- Carries the electrical danger sign, a triangle, with a block of text below it, on each door of a transformer cabinet beside a pavement. Sign and text are applied to its face afterwards.
- Seat: the flat, powder-coated outer face of a steel door.
- Room, from the middle of the plate's lower edge: 200 mm to each side, 470 mm up to the next label.
- It must stay legible and in place for decades in sun, rain and snow, at -45 to +40 °C.
- Passers-by can reach it: no sharp corners, and nothing that can be unscrewed.
- The door must stay closed to spray.
- 600 a year.

Decades outdoors rule out a film label, and a mild steel plate would rust at its cut edges. I cut the plate from 1 mm aluminium 5052 and lacquer it.

The outline follows what it carries: a field for text, 180 mm wide and 85 mm high, and above it a triangle on the same 180 mm base. The whole is about 246 mm high, so the danger sign shows by its shape before anyone can read the words. All corners are rounded to 2 mm for the hands that pass.

It has no holes. Adhesive film holds it, so there is no screw to undo and no opening through the door.

Aluminium moves more than steel with heat, and in the sun door and plate can reach about 80 °C: 11 × 10⁻⁶ × 246 × 125 K = 0.34 mm over the full height and temperature range, about 0.17 mm at each end. The soft film takes that up.

The model, in CadQuery:

```python
"""Warning plate."""

import cadquery as cq

LABEL_W = 180
LABEL_H = 85
WARNING_H = 248
LABEL_T = 1
LABEL_R = 2

x, r = LABEL_W / 2, LABEL_R

result = (
    cq.Workplane("XY")
    .polyline([(-x, 0), (x, 0), (x, LABEL_H), (0, WARNING_H), (-x, LABEL_H)])
    .close()
    .extrude(LABEL_T)
    .edges("|Z")
    .fillet(r)
)
```
